A dinosaur's tail curves to its left and swings ±16° about an upright axis. Design the covering of its right side.

Datum: that axis at mid-height; y to the rear, x to the left.
- Steel hoops support it at y = 200, 880, 1,250, 1,680, 2,100 and 2,520.
- The tail's middle line lies at x = 52 at y = 450, 370 at 1,700 and 1,104 at the tip, y = 3,600.
- It joins the left side along the top and bottom.
- Its root turns inside the trunk's rear opening, which ends at y = 0 and is 242 mm to each side and 322 mm up and down.
- Fitters reach bolts at y = 110 to 130 from below, through a removable cover shared with the left side.
- Soft surface, rain and sun. Water must drain at the root.
- 30 a year.

It is one foam moulding with a 22 mm wall, drawn from the mould to the right. One length of 3.7 m leaves no cross seams to fill.

At the axis the root is 235 mm to the side and 315 mm up and down, 7 mm inside the trunk's opening. It runs 80 mm further forward and narrows to 219 mm there. That corner is √(219² + 80²) = 233 mm from the axis, so it never swings out past the root's own width.

The bottom edge has half of a window of about 250 × 270 mm, centred at y = 215. Its sides flare outward by 4°, so the cover seats in it like a plug and can't be pushed through.

A notch from y = 10 to 50, beside the deepest point, makes half of a 10 mm drain.

The part in CadQuery (millimetres):

```python
"""Right tail."""

import math
import cadquery as cq

TAIL_FOLDS = [(80, -7, (y, 150), (y + 40, -200)) for y in (330, 550, 770, 990)]  # strokes on the outside only
# Each row: y, top, bottom, half width, share of the depth above the widest point, upper and lower exponent, x
TAIL_ROWS = [(y, top, bottom, half, (top - (top + bottom) / 2 - half / 24) / (top - bottom), n, n - 0.2, x) for y, top, bottom, half, n, x in (
    (-80, 298, -298, 219, 2.45, 0),
    (0, 315, -315, 235, 2.5, 0),
    (90, 302, -298, 224, 2.45, 3),
    (450, 250, -250, 192, 2.3, 52),
    (1000, 180, -215, 156, 2.2, 175),
    (1700, 95, -200, 116, 2.2, 370),
    (2500, 10, -190, 78, 2.2, 640),
    (3200, -25, -135, 46, 2.2, 920),
    (3560, -20, -66, 20, 2.2, 1085),
    (3600, -32, -44, 0, 2.2, 1104),
)]
WALL = 22
STEP = 26  # length of the shortest scale
COUNT = 18  # scales round one side
SAG = 1.5  # scales are smaller where the hide bends by more than this
TAIL_HATCH = (80, 350, 125)  # from, to and half width of the hatch under the tail's flange
DRAIN_D = 10
TAIL_DRAIN = (10, 50)
RIB_Y = 200  # station of the first rib, which the hatch is centred on


def pairwise(items):
    return list(zip(items, items[1:]))


def accumulate(steps):
    run = [0]
    for step in steps:
        run.append(run[-1] + step)
    return run


def blend(rows, step):
    """Rows at even steps, on curves that pass through the given ones and never overshoot them."""
    steps = [math.hypot(max(math.dist(a[:2], b[:2]), math.dist(a[:3:2], b[:3:2])), b[3] - a[3]) for a, b in pairwise(rows)]
    rates = [[(v - u) / h for u, v in zip(a, b)] for (a, b), h in zip(pairwise(rows), steps)]
    slopes = [rates[0], *([2 * p * q / (p + q) if p * q > 0 else 0 for p, q in zip(a, b)] for a, b in pairwise(rates)), rates[-1]]
    run, out = accumulate(steps), []
    count = round(run[-1] / step)
    for i in range(count):
        at = i * run[-1] / count
        k = sum(v <= at for v in run) - 1
        t, h = (at - run[k]) / steps[k], steps[k]
        out.append(tuple(a + t * t * (3 - 2 * t) * (b - a) + t * (1 - t) * h * ((1 - t) * p - t * q)
                         for a, b, p, q in zip(rows[k], rows[k + 1], slopes[k], slopes[k + 1])))
    return out + [rows[-1]]


def relief(strokes, y, z):
    """How far the strokes lift the hide at a point."""
    lift = 0
    for width, height, a, b in strokes:
        length = math.dist(a, b)
        t = min(max(((y - a[0]) * (b[0] - a[0]) + (z - a[1]) * (b[1] - a[1])) / length ** 2, 0), 1)
        near = min(math.dist((y, z), [p + (q - p) * t for p, q in zip(a, b)]), width)
        swell = min(0.3 + min(t, 1 - t) * length / (2 * width), 1)
        lift += height * swell * (1 - (near / width) ** 2) ** 2
    return lift


def half_section(row, count, strokes=()):
    """Evenly spaced points on the right side of a section, from its top to its bottom."""
    y, top, bottom, half, mid, n0, n1, x = row
    depth, fine = top - bottom, []
    for k in range(181):
        across, down = math.sin(math.radians(k)) * (k < 180), -math.cos(math.radians(k))
        n, reach = (n0, mid) if k < 90 else (n1, 1 - mid)
        size = (across ** n + abs(down) ** n) ** (1 / n)
        fine.append(complex(half * across / size, depth * (mid + reach * down / size)))
    run, points, k = accumulate(abs(b - a) for a, b in pairwise(fine)), [], 0
    for i in range(count + 1):
        at = min(run[-1] * i / count, run[-1] - 1e-6)
        while run[k + 1] <= at:
            k += 1
        way = (fine[k + 1] - fine[k]) / (run[k + 1] - run[k])
        p = fine[-1] if i == count else fine[k] + way * (run[-1] * i / count - run[k])
        p += (way * -1j if p.real else -1j * way.real) * relief(strokes, y, top - p.imag) * min(half / 60, 1)
        points.append((x - p.real, y, top - p.imag))
    return points


def thinned(points, sag):
    """Those of the points that keep a line within sag of them all."""
    a, b = points[0], points[-1]
    length = math.dist(a, b)
    offs = [math.dist(p, a) ** 2 - (sum((h - u) * (v - u) for h, u, v in zip(p, a, b)) / length) ** 2 for p in points]
    if max(offs) < sag ** 2:
        return [a, b]
    k = offs.index(max(offs))
    return thinned(points[:k + 1], sag)[:-1] + thinned(points[k:], sag)


def lining_rows(rows):
    """The sections of the room inside the hide."""
    out = []
    for k, (y, top, bottom, half, mid, n0, n1, x) in enumerate(rows):
        a, b = rows[max(k - 1, 0)], rows[min(k + 1, len(rows) - 1)]
        run, depth = b[0] - a[0], top - bottom
        rises = (b[1] - a[1], b[2] - a[2], abs(b[3] - a[3]) + abs(b[7] - a[7]))
        upper, lower, flank = (WALL * min(math.hypot(run, rise) / run, 3) for rise in rises)
        room = depth - upper - lower
        if half - flank > 8 and room > 16:
            share = min(max((mid * depth - upper) / room, 0.1), 0.9)
            out.append((y, top - upper, bottom + lower, half - flank, share, n0, n1, x))
    last = out[-1]
    out = [r for k, r in enumerate(out[:-1]) if k % (2 if min(k, len(out) - k) < 9 else 4) == 0]
    return out + [(*last[:3], 0, *last[4:])]  # the room closes to an edge at the tip


def kept(rings):
    """The sections that keep the hide within SAG of them all, without the last."""
    k = len(rings) // 2
    share = k / (len(rings) - 1)
    if len(rings) == 2 or all(math.dist(p, [u + (v - u) * share for u, v in zip(a, b)]) < SAG for a, p, b in zip(rings[0], rings[k], rings[-1])):
        return [rings[0]]
    return kept(rings[:k + 1]) + kept(rings[k:])


def outside(rows):
    """The outer sections of the panel."""
    fine = [half_section(r, COUNT * 8, TAIL_FOLDS) for r in rows]
    fine = [ring for k in range(0, len(fine) - 1, 4) for ring in kept(fine[k:k + 5])] + fine[-1:]
    return [[p for k in range(0, COUNT * 8, 8) for p in thinned(ring[k:k + 9], SAG)[:-1]] + ring[-1:] for ring in fine]


def inside(rows):
    """The inner sections of that panel."""
    return [half_section(r, COUNT // 2) for r in lining_rows(rows)]


def band(a, b):
    """Triangles between two lines of points. Their edges are short, and link crest to crest and furrow to furrow."""
    def headings(line):
        return [[(v - u) / math.dist(p, q) for u, v in zip(p, q)] for p, q in zip(line[:1] + line[:-1], line[1:] + line[-1:])]

    on_a, on_b, cost = headings(a), headings(b), {(-1, 0): 0}

    def before(i, k):
        return min((i - 1, k), (i, k - 1), key=lambda c: cost.get(c, math.inf))

    for i in range(len(a)):
        for k in range(len(b)):
            cost[i, k] = cost[before(i, k)] + math.dist(a[i], b[k]) ** 1.5 * (0.1 + math.dist(on_a[i], on_b[k]))
    out = []
    while i or k:
        h, j = before(i, k)
        out.append((a[h], a[i] if h < i else b[k], b[j]))
        i, k = h, j
    return out


def panel_faces(outer, inner):
    """Outside, inside, the two ends and the two rims of a panel."""
    faces = [t for a, b in pairwise(outer) for t in band(a, b)] + [t for a, b in pairwise(inner) for t in band(b, a)]
    faces += [inner[0] + outer[0][::-1], outer[-1] + inner[-1][::-1]]
    faces += band([r[0] for r in outer], [r[0] for r in inner])
    faces += band([r[-1] for r in inner], [r[-1] for r in outer])
    return faces


def sewn(faces):
    shell = cq.Shell.makeShell([cq.Face.makeFromWires(cq.Wire.makePolygon([cq.Vector(*p) for p in corners], close=True)) for corners in faces])
    return cq.Workplane(obj=cq.Solid.makeSolid(shell))


def keel_slot(front, back):
    """A drain, half of which is moulded into the lower edge of each side."""
    return (
        cq.Workplane("XY", origin=(0, 0, -100))
        .polyline([(0, front), (DRAIN_D / 2, front + 5), (DRAIN_D / 2, back - 5), (0, back), (-DRAIN_D / 2, back - 5), (-DRAIN_D / 2, front + 5)])
        .close()
        .extrude(-300)
    )


def tail_window(rows):
    """It widens outward, so that the hatch seats in it."""
    front, back, half = TAIL_HATCH
    a, b = next((a, b) for a, b in pairwise(rows) if a[0] <= RIB_Y <= b[0])
    x = a[7] + (b[7] - a[7]) * (RIB_Y - a[0]) / (b[0] - a[0])
    width, length = 2 * half - 20, back - front - 20
    spread = 2 * 220 * math.tan(math.radians(4))
    return (
        cq.Workplane("XY", origin=(x, (front + back) / 2, -120))
        .rect(width, length)
        .workplane(offset=-220)
        .rect(width + spread, length + spread)
        .loft(combine=True)
    )


rows = blend(TAIL_ROWS, STEP)
tail = (
    sewn(panel_faces(outside(rows), inside(rows)))
    .cut(tail_window(rows), clean=False)
    .cut(keel_slot(*TAIL_DRAIN), clean=False)
)
result = cq.Workplane(obj=max(tail.solids().vals(), key=lambda s: s.Volume()))
```
